Design the front of a robot's connector box, where two cables from the control cabinet plug in. Sizes run from the middle of the box's bottom edge, seen from inside.

- The box mouth is 230 wide and 226 high with 14 mm corners, from x = −115 to 115, but its side at negative x is faced back to x = −112.5 for a lid. Its rim has M5 threads at x = ±109, y = 16, 113 and 210, and at (0, 220). A soft gasket lies between.
- The power socket is centred at (20, 170). Its insert is 84 × 34, and its four M4 screws are 103 × 32 apart. Inside the box the insert carries a 90 × 56 screen frame.
- The data socket is centred at (−65, 170). Its body is 22.5 across, and its M4 screws are 28 × 28 apart.
- An M6 earth stud stands at (−50, 80).

Plugs are pushed in by hand with up to 200 N. The sockets must be replaceable from outside. The box is sealed to IP54 and used indoors. Yearly need: 1,000.

A flat sheet closes the mouth, so the outline follows the box, corners included, and stands 2.5 mm over the side that is faced for the lid. It is laser-cut with all its openings in one go, then painted.

I choose 3.04 mm mild steel. Taken as a beam between the side screws, counting 38 mm of width above and 38 mm below the power socket, a 200 N push gives 10,900 / 117 = 93 MPa. The sheet also stays flat enough to press on the gasket.

Steel takes self-clinching nuts, which solve the sockets' replacement. Eight M4 nuts sit in 5.4 mm holes on the inner side, so the screws come out from the front and nobody has to hold a nut. The power insert's screen frame is too big for the opening, so to change that insert the panel comes off first, by its seven screws, which also come out from the front. The power opening is 86 × 36, with 1 mm of room a side, and the data hole is 23 mm. A 6 mm hole takes the pressed-in earth stud. Seven 5.5 mm holes match the rim's threads.

The model, in CadQuery:

```python
"""Connector panel."""

import cadquery as cq

CLINCH = {4: (5.4, 7.9, 2), 5: (6.4, 8.7, 2), 6: (8.7, 11, 4)}  # self-clinching nuts: hole, body, height
CLEARANCE = {3: 3.4, 4: 4.5, 5: 5.5, 6: 6.6, 8: 9, 10: 11, 12: 13.5, 16: 18, 20: 22}
BOX_W = 230
BOX_H = 226
BOX_T = 3.04
PANEL_SCREWS = [(s * 109, v) for s in (-1, 1) for v in (16, 113, 210)] + [(0, 220)]
POWER_SOCKET, DATA_SOCKET = (20, 170), (-65, 170)  # across, up
POWER_SCREWS = [(u, v) for u in (-51.5, 51.5) for v in (-16, 16)]  # heavy-duty housing size 16 B
DATA_SCREWS = [(u, v) for u in (-14, 14) for v in (-14, 14)]
PANEL_EARTH = (-50, 80)

SOCKET_NUTS = [(u + a, v + b) for (u, v), screws in ((POWER_SOCKET, POWER_SCREWS), (DATA_SOCKET, DATA_SCREWS)) for a, b in screws]

power_opening = (
    cq.Workplane("XY")
    .box(86, 36, BOX_T, centered=(True, True, False))
    .edges("|Z")
    .fillet(2)
    .translate((*POWER_SOCKET, 0))
)

result = (
    cq.Workplane("XY")
    .box(BOX_W, BOX_H, BOX_T, centered=(True, False, False))
    .edges("|Z")
    .fillet(14)
    .cut(power_opening)
    .faces(">Z")
    .workplane(origin=(0, 0, BOX_T))
    .pushPoints([DATA_SOCKET])
    .hole(2 * 11.5)
    .pushPoints(SOCKET_NUTS)
    .hole(CLINCH[4][0])
    .pushPoints(PANEL_SCREWS)
    .hole(CLEARANCE[5])
    .pushPoints([PANEL_EARTH])
    .hole(6)
)
```
